- Fence in front of the needle of a sewing head, so that a finger guiding the sack meets it first. One stands on each side of the needle's line; both ride on the presser foot.
- Sockets in the foot: two holes of 3.4 mm, 4 mm deep, parallel to the needle and 14 mm apart along the feed. The front one's mouth lies 6.5 mm farther from the sack than the rear one's.
- Needle: 9 mm behind the rear socket and 7 mm to the side. Its holder, 12 mm across, runs up and down there.
- The foot's sole is hardened and must not be heated enough to soften.
- The operator has to see the needle.
- Load: a hand pushing with 30 N.
- 800 a year, two per machine.

To fence without hiding the needle, I bend a plain loop from 3 mm mild steel wire. Its legs go to the bottom of both sockets, and its top lies 9 mm above the front socket's mouth and 15.5 mm above the rear one's. The unequal legs let the top run level.

With one loop 7 mm to each side of the needle, 11 mm stay open between the wires: enough to look through, but enough for a finger too. ISO 13857 asks for 100 mm behind a slot that wide, and the needle stands only 23 mm behind the front legs, so from there the pair does not keep a finger off it. I therefore ask the foot's designer to move the sockets in to 4.5 mm on each side of the needle; the loop fits them as it is. Then 6 mm stay open, still enough to see the needle. They ask for 10 mm behind them, or for 20 mm if the play in the sockets makes them a little wider, and the 23 mm cover both. The needle holder passes with about 2.6 mm of air, since √(9² + 4.5²) - 6 - 1.5 = 2.6.

The bends have 5 mm radius on the wire's centre, over one and a half diameters, so the wire does not crack and no corner catches the sack. Even if the long leg took all 30 N alone, it would see 30 x 15.5 / 2.65 = 175 MPa, still below the yield point of mild steel. Soft solder fills the 0.2 mm round each leg and melts well below the heat that would soften the sole.

The model, in FreeCAD:

```python
"""Finger guard.

x runs along the needle, toward the sack, and y along the feed. The front socket's mouth is at
x = -16, y = 17 and the rear one's at x = -9.5, y = 31; the loop's top points to -x."""

import math

import FreeCAD as App
import Part
from FreeCAD import Vector

WIRE_Y = (17, 31)
WIRE_X = -25

d, radius = 3, 5

start = Vector(-12, WIRE_Y[0], 0)
p1 = Vector(WIRE_X + radius, WIRE_Y[0], 0)
p2 = Vector(WIRE_X, WIRE_Y[0] + radius, 0)
p3 = Vector(WIRE_X, WIRE_Y[1] - radius, 0)
p4 = Vector(WIRE_X + radius, WIRE_Y[1], 0)
end = Vector(-5.5, WIRE_Y[1], 0)

# middle of each bend, measured from the outer corner
m = radius * (1 - math.sqrt(0.5))
mid1 = Vector(WIRE_X + m, WIRE_Y[0] + m, 0)
mid2 = Vector(WIRE_X + m, WIRE_Y[1] - m, 0)

path = Part.Wire([
    Part.LineSegment(start, p1).toShape(),
    Part.Arc(p1, mid1, p2).toShape(),
    Part.LineSegment(p2, p3).toShape(),
    Part.Arc(p3, mid2, p4).toShape(),
    Part.LineSegment(p4, end).toShape(),
])

profile = Part.Wire([Part.makeCircle(d / 2, start, Vector(-1, 0, 0))])

result = path.makePipeShell([profile], True, False)
Part.show(result)
```
